- The face to which tools are bolted at the end of a robot arm.
- Front to ISO 9409-1-50-4-M6: rim 63 h8, recess 31.5 H7, four M6 on a 50 mm circle, a 6 mm pin hole on it at 45° between two of them.
- Datum for the rest: the back face, z = 0, on the tool's axis.
- Seat: a 63 mm socket, 7.6 mm deep, in the arm's last housing, open inside 50 mm. Its floor has four M3 threads and a 3 mm dowel on a 55 mm circle. Seen from the front and counted anticlockwise from the housing's x axis, the threads lie at 22.5° and every 90° on, the dowel at 180°, and one of the flange's M6 threads must lie at 45°. At least 3 mm of rim must stand clear of the housing.
- Middle: a bought contact disc with a 14 mm body and a 16 mm head 2 mm thick, flush with the recess floor, 5.8 mm long in all. Its wires leave at the back.
- Behind: a circuit board on three M2.5 posts, evenly spaced on a 37 mm circle, one of them at 67.5° by the same count.
- Load 32 N m, twisting or tilting. Splashes. 800 a year.

The standard fixes the front, so the design lies in fitting three more hole patterns between its M6 threads. A 12 mm disc turned from 6061 and drilled from both sides does it. It leaves 4.4 mm of rim clear of the housing and gives the M6 threads two diameters of length.

The four M3 are turned 22.5° from the tool screws, which leaves 4.5 mm between counterbore and thread. Their heads are sunk 7.5 mm deep, well under the face. At 2.2 kN each they hold 4 × 2,200 × 0.15 × 0.0275 = 36 N m by friction, and the dowel adds to that.

The recess is 6.2 mm deep, so 5.8 mm remain under it. That is the contact disc's length, and a stepped 14 and 16 mm bore lets it be potted in flush.

The M6 threads run right through and open partly into the housing, so unused ones must be plugged against splashes. Only 0.8 mm of the seat's floor parts the M3 clearance holes from the inside, so the flange is set on flange sealant.

The part in CadQuery (millimetres):

```python
"""Tool flange."""

import math
import cadquery as cq

FIT = 0.03  # play of a pilot, off the shaft
LEAD_IN = 0.5
EDGE_BREAK = 0.3
DRILL_POINT = 118
FLANGE_T = 12
FLANGE_SCREW_CIRCLE = 55
FLANGE_DOWEL = 3
FLANGE_D, ISO_CIRCLE, ISO_RECESS, ISO_RECESS_DEPTH, ISO_PIN = 63, 50, 31.5, 6.2, 6  # ISO 9409-1-50-4-M6
TARGET_D, TARGET_HEAD, TARGET_HEAD_T = 14, 16, 2  # the sealed contact target that shuts the middle of the flange
FLANGE_TURN, TOOL_BOARD_TURN = 45, 67.5  # degrees from the housing's x axis to the first tool screw, which lies on the flange's x axis, and from that to the board's x axis
TOOL_POST_CIRCLE = 37


def polar(radius, angle, z=0):
    return (radius * math.cos(math.radians(angle)), radius * math.sin(math.radians(angle)), z)


def blind_hole(d, depth, drill, drill_depth):
    """A tool that cuts upwards from the origin: the finished hole, then the drilled one with its point."""
    mouth = -0.3
    point = drill / 2 / math.tan(math.radians(DRILL_POINT / 2))
    return (
        cq.Workplane("XZ")
        .polyline([
            (0, mouth),
            (d / 2, mouth),
            (d / 2, depth),
            (drill / 2, depth),
            (drill / 2, drill_depth),
            (0, drill_depth + point),
        ])
        .close()
        .revolve(360, (0, 0, 0), (0, 1, 0))
    )


# ISO 9409-1-50-4-M6
r, floor = (FLANGE_D - FIT) / 2, FLANGE_T - ISO_RECESS_DEPTH
bore, head, seat = TARGET_D / 2, TARGET_HEAD / 2, floor - TARGET_HEAD_T
recess = ISO_RECESS / 2

flange = (
    cq.Workplane("XZ")
    .polyline([
        (bore + LEAD_IN, 0),
        (r - LEAD_IN, 0),
        (r, LEAD_IN),
        (r, FLANGE_T - EDGE_BREAK),
        (r - EDGE_BREAK, FLANGE_T),
        (recess + LEAD_IN, FLANGE_T),
        (recess, FLANGE_T - LEAD_IN),
        (recess, floor),
        (head + EDGE_BREAK, floor),
        (head, floor - EDGE_BREAK),
        (head, seat),
        (bore + EDGE_BREAK, seat),
        (bore, seat - EDGE_BREAK),
        (bore, LEAD_IN),
    ])
    .close()
    .revolve(360, (0, 0, 0), (0, 1, 0))
)

# flange screws
flange = (
    flange.faces(">Z").workplane(origin=(0, 0, FLANGE_T))
    .polarArray(FLANGE_SCREW_CIRCLE / 2, 22.5 - FLANGE_TURN, 360, 4)
    .cboreHole(3.4, 6, 7.5)
)

# tool screws
flange = (
    flange.faces(">Z").workplane(origin=(0, 0, FLANGE_T))
    .polarArray(ISO_CIRCLE / 2, 0, 360, 4)
    .hole(6)
)

# tool pin
tool_pin = blind_hole(ISO_PIN, 7, 5.8, 7.8).rotate((0, 0, 0), (1, 0, 0), 180)
flange = flange.cut(tool_pin.translate(polar(ISO_CIRCLE / 2, 45, FLANGE_T)))

# flange dowel
flange_dowel = blind_hole(FLANGE_DOWEL + FIT, 4.5, 2.8, 5.3)
flange = flange.cut(flange_dowel.translate(polar(FLANGE_SCREW_CIRCLE / 2, 180 - FLANGE_TURN)))

# board posts
board_post = blind_hole(2.5, 6, 2.05, 6.9)
for k in range(3):
    flange = flange.cut(board_post.translate(polar(TOOL_POST_CIRCLE / 2, TOOL_BOARD_TURN - 45 + 120 * k)))

result = flange
```
